An actuator's rod pushes a simulator cabin with up to 15 kN while the actuator measures 2,726 mm between its end pins. At a runaway stop it sees 73 kN of push or 53 kN of pull. It slides through a bronze bush and a wiper made for 55 mm. A ball screw, 38 mm thick, turns inside it, steadied by a plastic guide of 39.6 mm. Below, the rod butts on the piston's shoulder, whose stem enters with an M48 x 1.5 thread that ends at 20 mm and a 45 mm nose that ends at 38 mm. Its upper end butts on a fork 995 mm from that shoulder, drawn on by a plug with an M45 x 1.5 thread, 24 mm long, and a 39.6 mm nose that reaches 22 mm below it. Both threads need locking against the motor's torque. 120 a year, indoors.

Buckling comes first. A tube of 55 x 40 mm has a second moment of 323,000 mm⁴. Taken over the whole 2,726 mm, it buckles at about 90 kN, six times the working load. The 40 mm bore also suits the screw's guide.

I start from ground C45 cylinder tube, bore and thread both ends, then grind the outside and hard chrome it for bush and wiper. The length is 995 mm, from shoulder to fork.

The lower end is the thin place. Behind the M48 thread the relief leaves 480 mm², so 53 kN pulls with 110 MPa. In a 73 kN push the narrow end face takes about 230 MPa, which C45 still bears. A 45 mm pilot bore centres the piston's nose.

The upper socket is 25 mm deep, 1 mm more than the plug, so that the plug draws the rod's end hard against the fork. Two M5 holes, 31 mm from the lower end and 40 mm from the upper, take locking screws.

CAD program (OpenSCAD, mm):

```openscad
// Rod.

$fn = 96;

FIT = 0.1;  // play of a spigot, taken off the shaft
ROD_D = 55;
ROD_BORE = 40;
ROD_L = 995;
PLUG_THREAD = 45;
PLUG_L = 24;
PLUG_LOCK = [[90, ROD_L - 40]];
// the piston's hollow stem screws into the rod, and its nose centres it
STEM_THREAD = 48;
STEM_THREAD_L = 20;
STEM_PILOT = 45;
STEM_NOSE = 38;
RELIEF = 4;
PLUG_SOCKET = PLUG_L + 1;  // the plug lies low, so that its screws pull the fork onto the rod's end and jam the thread
ROD_OUT = [[ROD_D - FIT, 0, 0.5], [ROD_D - FIT, ROD_L, 1]];  // the chrome adds 0.03
ROD_IN = [
    [STEM_THREAD + 1, 0, 0.5],
    [STEM_THREAD + 1, RELIEF],
    [STEM_THREAD, RELIEF],
    [STEM_THREAD, STEM_THREAD_L],
    [STEM_THREAD + 1, STEM_THREAD_L],
    [STEM_THREAD + 1, STEM_THREAD_L + RELIEF],
    [STEM_PILOT, STEM_THREAD_L + RELIEF],
    [STEM_PILOT, STEM_NOSE + 2],
    [ROD_BORE, STEM_NOSE + 2, 1],
    [ROD_BORE, ROD_L - PLUG_SOCKET],
    [PLUG_THREAD + 1, ROD_L - PLUG_SOCKET],
    [PLUG_THREAD + 1, ROD_L - PLUG_SOCKET + RELIEF],
    [PLUG_THREAD, ROD_L - PLUG_SOCKET + RELIEF],
    [PLUG_THREAD, ROD_L, 0.5]
];
ROD_LOCK = [[90, (STEM_THREAD_L + RELIEF + STEM_NOSE) / 2]];

function reversed(list) = [for (i = [len(list) - 1 : -1 : 0]) list[i]];

function corner(c) = [c[0] / 2, c[1]];

// The point at a distance from one corner towards another.
function towards(here, other, size) = here + (other - here) / norm(other - here) * size;

// The closed half section of a turned piece, as [radius, z]. Both lists hold [diameter, z] from the low end up; a third number chamfers that corner.
function contour(outside, inside) =
    let (corners = concat(outside, reversed(inside)), n = len(corners))
    [
        for (k = [0 : n - 1])
            let (
                here = corner(corners[k]),
                size = len(corners[k]) > 2 ? corners[k][2] : 0,
                beside = [corner(corners[(k + n - 1) % n]), corner(corners[(k + 1) % n])]
            )
            each size > 0 ? [for (other = beside) towards(here, other, size)] : [here]
    ];

module half_section(outside, inside) {
    polygon(contour(outside, inside));
}

// Places on a round piece, with z pointing outward from its axis.
module radial(spots) {
    for (spot = spots)
        rotate([0, 0, spot[0]])
            translate([0, 0, spot[1]])
                rotate([0, 90, 0])
                    children();
}

difference() {
    rotate_extrude()
        half_section(ROD_OUT, ROD_IN);
    radial(concat(ROD_LOCK, PLUG_LOCK))
        cylinder(r = 5 / 2, h = ROD_D / 2);
}
```
